In a hollow robot joint, something has to carry the output's angle back through the motor to an encoder, and shield the wires on their way. Heights are from the front end of the output flange's hub.
- Hub: Ø17 H7 bore, 14 mm long, with a flat rear end. The joint must hold without a key.
- The motor's shaft, Ø20 inside, spins round the piece at 3,030 rpm from 20 to 123.7.
- Encoder ring: Ø17.03 bore, front face at 128.4, on a shim picked from 0.1 to 2 mm. Its M2 set screw, at 131.9, moves with the shim.
- End bearing 17 x 26 x 5, behind the ring at 134.
- A wire bundle of 5.4 mm in a plastic liner runs inside; the plugs need a 12.6 mm clear way.
- Torque: only the end bearing's drag.
- 1,800 a year.

There is hardly any torque, but little room: the piece must fit inside a spinning Ø20 bore and still pass 12.6 mm plus a liner. Stainless tube of 18 x 2 mm does both. It leaves 1 mm to the motor's shaft and a Ø14 bore, and the long middle needs no machining.

Only the ends are turned and ground. The front seat is held to 0.028 to 0.039 mm over 17 mm. In an H7 bore at its largest that leaves 0.010 mm of interference, so no key is needed. The step up to Ø18 stops against the hub's rear end and fixes the length.

At the back a Ø17.01 journal carries encoder ring and bearing, and its shoulder at 127.4 mm supports the shim. A flat for the set screw is 4 mm long, so the point lands on it with any shim. It lies 8.1 mm off the axis and leaves 1.1 mm of wall. The whole piece is 140 mm long.

The part in FreeCAD (millimetres):

```python
"""Hollow shaft large. The front end of the output flange's hub, where the brief's heights start, lies at z = -81."""

import math
import FreeCAD as App
import Part
from FreeCAD import Vector

K5 = 0.01  # a ground journal, over its bearing's bore
PRESS = 0.03
EDGE = 0.3  # broken edge
PCB = 1.6
PILOT = 1.5
READ_HEAD, READ_GAP, TRACK, SET_SCREW = 0.9, 0.4, 2, (2, 3)  # an encoder's chip, its gap, the ring's disc and its screw
SHIM = 1  # under each encoder ring, picked from 0.1 to 2 in steps of 0.05 to set the head's gap
READER_SPACER = (2, 7, 4)


class Large:
    """J1 to J3. z runs along the joint's axis toward the cap, x along the branch; the two cross at the origin."""

    face = -63  # the next link's face
    spigot = 18
    # hat-type strain wave gear, size 25
    gear_front = -61
    tail_bearing, front_seal = (17, 26, 5), (30, 37, 4)  # 6803
    stack_at, stack, winding = -17, 28, 5
    plate = 5
    tube, tube_bore, tube_flat = 18, 14, 8.1
    brake = 14


s = Large

# the stack along the axis, from the output to the drive board
s.tube_front = s.face - s.spigot
s.seal_floor = s.gear_front - s.front_seal[2]
s.hub_floor = s.seal_floor - 2
s.stack_end = s.stack_at + s.stack
s.sleeve_end = s.stack_end + s.winding + PILOT + 1
s.plate_back = s.sleeve_end + s.plate
s.brake_back = s.plate_back + s.brake
s.reader_at = s.brake_back + READER_SPACER[1]
s.reader_top = s.reader_at + PCB
s.output_face = s.reader_top + READ_HEAD + READ_GAP
s.tube_shoulder = s.output_face - SHIM
s.tail_at = s.reader_at + 8.5
s.tube_tail = s.tail_at + s.tail_bearing[2] + SHIM  # the bearing follows the ring, and finds its journal with any shim


def broken(points):
    """An outline of (r, z) from corners (r, z) and chamfered corners (r, z, chamfer)."""
    outline = []
    for before, (r, z, *size), after in zip([points[-1], *points], points, [*points[1:], points[0]]):
        for other in (before, after) if size else ():
            share = size[0] / math.dist((r, z), other[:2])
            outline.append((r + (other[0] - r) * share, z + (other[1] - z) * share))
        outline += [] if size else [(r, z)]
    return outline


def section(points):
    """The face of a turned piece."""
    outline = [Vector(r, 0, z) for r, z in broken(points)]
    return Part.Face(Part.makePolygon(outline + outline[:1]))


def hollow_shaft_outline(s):
    bore, tube = s.tube_bore / 2, s.tube / 2
    seat, journal = ((s.tail_bearing[0] + over) / 2 for over in (PRESS, K5))
    return [(bore, s.tube_front), (seat, s.tube_front, EDGE), (seat, s.hub_floor), (tube, s.hub_floor), (tube, s.tube_shoulder), (journal, s.tube_shoulder),
            (journal, s.tube_tail, EDGE), (bore, s.tube_tail)]


part = section(hollow_shaft_outline(s)).revolve(Vector(0, 0, 0), Vector(0, 0, 1), 360)

# the flat for the set screw of the output's encoder ring
screw_z = s.output_face + TRACK + 1.5
flat_length = SET_SCREW[0] + 2 * SHIM
flat = Part.makeBox(2, s.tube, flat_length, Vector(s.tube_flat, -s.tube / 2, screw_z - flat_length / 2))

result = part.cut(flat)
Part.show(result)
```
